- Joins the lower and upper plates of an engraving head on one side, and stops its swinging hood.
- Datum: hood hinge axis; x forward, y right. Plates face each other 156 mm apart.
- Fixings in both plates: M6 screw at x -29, y -15; 5 mm dowel at x -33, y -33.
- Hood: fully open, its flat flank passes 12.2 mm behind the hinge axis, running back to the left at 16° to the y direction. It should rest along a face, not on an edge.
- Room: beam cover behind x -43; a sliding tube of 13.5 mm radius round the hinge axis; plates end at y -49.
- Load: 300 N pulling the plates apart if the vertical drive stalls at its top stop.
- Visible, painted machine. The upper plate's strap over the beam ends at a groove at x -36; from there it should seem to run on 21 mm down the post, flush with the plates' left edge. 150 a year.

The pull is small for any solid bar: 300 N on some 760 mm² is 0.4 MPa. What matters is squareness and the hood's rest. I saw the post from 6061 flat bar and mill both ends to 156 mm, so the plates sit parallel.

Its section is 23 x 38 mm, between the beam cover, 3 mm behind, and the sliding tube, about 4 mm away. One M6 thread, 14 mm deep, and one dowel hole in each end hold it; the dowel stops it from turning when the hood knocks against it.

The front face is milled back at 16° over its left 28 mm, on the line of the open flank. The hood then lies flat on paint and doesn't dent on a corner. A small lug, 4 x 6 x 21 mm, stands at the upper left rear edge and carries the strap's line down from the upper plate. With it the post is 44 mm wide, so I take 50 x 25 mm bar and mill the sides to size, leaving the lug. The post is painted with the head.

The part in build123d (millimetres):

```python
"""Left post. The hood's hinge axis stands at x 74, y -47; the post's lower end is at z 389."""

import math
from build123d import *

UP = (0, 0, 1)
DOWN = (0, 0, -1)
LEFT = (0, -1, 0)
PITCH = {2.5: 0.45, 3: 0.5, 4: 0.7, 5: 0.8, 6: 1, 8: 1.25}
PRESS = 0.02
SLIP = 0.03
MOULD_DRAFT = 1
HOOD_OPEN = 107
DOWEL = (5, 12)
ARM_Z = (381, 389)
TOP_Z = (545, 556)
TOP = [(-42, -96), (42, -96), (87, -56), (87, 64), (-42, 64)]
BAND_X = 38
BAND_Z = 524
POST_X, LEFT_POST_Y, RIGHT_POST_Y = (34, 57), (-90, -52), (44, 64)
POST_SCREW_AT, POST_DOWEL_AT = [(45, -62), (41, 54)], [(41, -80), (51, 54)]
ROD_X = 74
ROD_Y = 47
Z_SENSOR_AT = (45, 520)
HOOD_X = 13.5
HOOD_Y = (-12, 118)


def place(way, point, x_dir=None):
    return Plane(origin=point, x_dir=x_dir, z_dir=way).location


def facing(way, points):
    """Locations on a face that looks that way."""
    return Locations(*[place(way, p) for p in points])


class Outline(BaseSketchObject):
    """A polygon, its corners rounded by r."""

    def __init__(self, points, r=0, mode=Mode.ADD):
        face = Face(Wire.make_polygon(points))
        super().__init__(face.fillet_2d(r, face.vertices()) if r else face, mode=mode)


class Slab(BasePartObject):
    """A block between three pairs of limits."""

    def __init__(self, xs, ys, zs, mode=Mode.ADD):
        spans = xs, ys, zs
        super().__init__(Solid.make_box(*[abs(b - a) for a, b in spans], Plane([min(s) for s in spans])), mode=mode)


class Turned(BasePartObject):
    """A half section of (diameter, z) points, revolved about z."""

    def __init__(self, section, mode=Mode.ADD):
        super().__init__(Solid.revolve(Face(Wire.make_polygon([(d / 2, 0, z) for d, z in section])), 360, Axis.Z), mode=mode)


class Blind(Turned):
    """A hole that ends in the drill's point; a tapped one has its pilot drilled further."""

    def __init__(self, d, depth, pilot=0, further=0, lead=0):
        mouth = [(d + 2 * lead, 0), (d, -lead)] if lead else [(d, 0)]
        step = [(pilot, -depth), (pilot, -depth - further)] if pilot else []
        super().__init__([(0, 0), *mouth, (d, -depth), *step, (0, -depth - further - (pilot or d) / 2 / math.tan(math.radians(70)))], Mode.SUBTRACT)


def tapped(d, depth):
    Blind(d, depth, round(d - PITCH[d], 2), 2 * PITCH[d])


def dowel_hole(tight=-SLIP, d=DOWEL[0]):
    Blind(d - tight, DOWEL[1] / 2 + 2, lead=0.3)


def post_outline(side):
    """The left post has a slanted face, on which the open hood rests."""
    if side > 0:
        return [(POST_X[0], RIGHT_POST_Y[0]), (POST_X[1], RIGHT_POST_Y[0]), (POST_X[1], RIGHT_POST_Y[1]), (POST_X[0], RIGHT_POST_Y[1])]
    turn, flank = math.radians(HOOD_OPEN - MOULD_DRAFT - 90), HOOD_Y[0] - HOOD_X * math.sin(math.radians(MOULD_DRAFT))
    knee = -ROD_Y - (ROD_X - POST_X[1] + flank / math.cos(turn)) / math.tan(turn)
    toe = POST_X[1] - (knee - LEFT_POST_Y[0]) * math.tan(turn)
    return [(POST_X[0], LEFT_POST_Y[0]), (toe, LEFT_POST_Y[0]), (POST_X[1], knee), (POST_X[1], LEFT_POST_Y[1]), (POST_X[0], LEFT_POST_Y[1])]


side = -1

with BuildPart() as piece:
    with BuildSketch(Plane.XY.offset(ARM_Z[1])):
        Outline(post_outline(side))
    extrude(amount=TOP_Z[0] - ARM_Z[1])
    for way, z in ((DOWN, ARM_Z[1]), (UP, TOP_Z[0])):
        with facing(way, [(*POST_SCREW_AT[side > 0], z)]):
            tapped(6, 14)
        with facing(way, [(*POST_DOWEL_AT[side > 0], z)]):
            dowel_hole(PRESS if way == UP else -SLIP)
    if side > 0:
        with facing(LEFT, [(Z_SENSOR_AT[0], RIGHT_POST_Y[0], Z_SENSOR_AT[1])]):
            tapped(3, 7)
    else:
        Slab((POST_X[0], BAND_X), (TOP[0][1], LEFT_POST_Y[0]), (BAND_Z, TOP_Z[0]))

result = piece.part
```
